Covers the coil ends inside a core window and brings oil to the coils' ducts. Origin: the window's centre, x across it, y through the core.

- Window: 190 mm wide with 6 mm corner radii. The yoke is 174 mm deep.
- Coil ends stand 15 mm from the yoke. The board is glued against the coils and must leave the yoke 2 mm free. Blocks outside the window carry the coils.
- Upright ducts, 6 mm wide, meet the board at x ±11, ±32, ±53, ±65 and ±79. Sticks 8 mm wide divide most of them at 25 mm pitch, the middle two at y ±12.5.
- Coil blocks begin at y ±90. They have 10 mm oil channels at x ±11, ±32, ±59 and ±79.
- High-voltage wire ends 30 mm inside the coil; the yoke is earthed.
- Oil reaches 100 °C.
- 1,200 a year.

A plain board here would insulate well but choke the ducts that end against it, so the design is mostly about grooves. I use laminated pressboard, sawn to size and then grooved on the coil side.

The thickness is 13 mm, which leaves the 2 mm of play at the yoke. The 178 mm length clears the window's corner radii, and the 180 mm width meets the coil blocks on both sides.

Eight grooves run through to the blocks and line up with their channels. Those at x ±59 serve two ducts each, lapping 2 mm of either one. Seven more cross them at y 0, ±25, ±50 and ±75, midway between the sticks, so oil can spread into each channel of the ducts.

All grooves are 10 mm wide and 8 mm deep. That leaves 5 mm of solid board towards the earthed yoke, and lands between the grooves to glue to the coils. They carry no load from the coils, as nothing backs the board at the yoke.

The model, in CadQuery:

```python
"""Yoke board, grooved side up. x and y start at the window's centre, z at the board's face towards the yoke."""

import cadquery as cq

BOTH = (-1, 1)
COIL_PITCH = 330
CORE_BUILD = 70
WINDOW_H = 430
WINDOW_R = 6
CORE_PLAY = 2  # left free between yoke and board
WINDOW_W = COIL_PITCH - 2 * CORE_BUILD
COIL_H = 400
COIL_FLAT = 138
LV_OUT = (20, 8, 192)
BARRIER = (34, 6, 204)
HV_OUT = (67, 11, 204)
HV_TAP = (78, 4, 204)
STICK_T = 6
MAT_PITCH = 25
MAT_SIDE_STICKS = 8
COIL_R = HV_TAP[0] + HV_TAP[1]
BLOCK_IN = 90
OIL_GROOVE_W, OIL_GROOVE_DEPTH, YOKE_BOARD_T = 10, 8, (WINDOW_H - COIL_H) / 2 - CORE_PLAY
YOKE_GROOVES = [MAT_PITCH * (k - (MAT_SIDE_STICKS - 2) / 2) for k in range(MAT_SIDE_STICKS - 1)]
HEADER_RS = (LV_OUT[0] - STICK_T / 2, BARRIER[0] + BARRIER[1] / 2, HV_OUT[0] - STICK_T / 2, COIL_R + STICK_T / 2)
HEADER_XS = sorted(s * ((COIL_PITCH - COIL_FLAT) / 2 - r) for s in BOTH for r in HEADER_RS)
length = WINDOW_W - 2 * WINDOW_R
width = 2 * BLOCK_IN
height = YOKE_BOARD_T
xs = HEADER_XS
ys = YOKE_GROOVES

block = (
    cq.Workplane("XY")
    .box(length, width, height, centered=(True, True, False))
    .faces(">Z")
    .workplane(origin=(0, 0, height))
    .pushPoints([(x, 0) for x in xs])
    .rect(OIL_GROOVE_W, width)
    .cutBlind(-OIL_GROOVE_DEPTH)
    .pushPoints([(0, y) for y in ys])
    .rect(length, OIL_GROOVE_W)
    .cutBlind(-OIL_GROOVE_DEPTH)
)

result = block
```
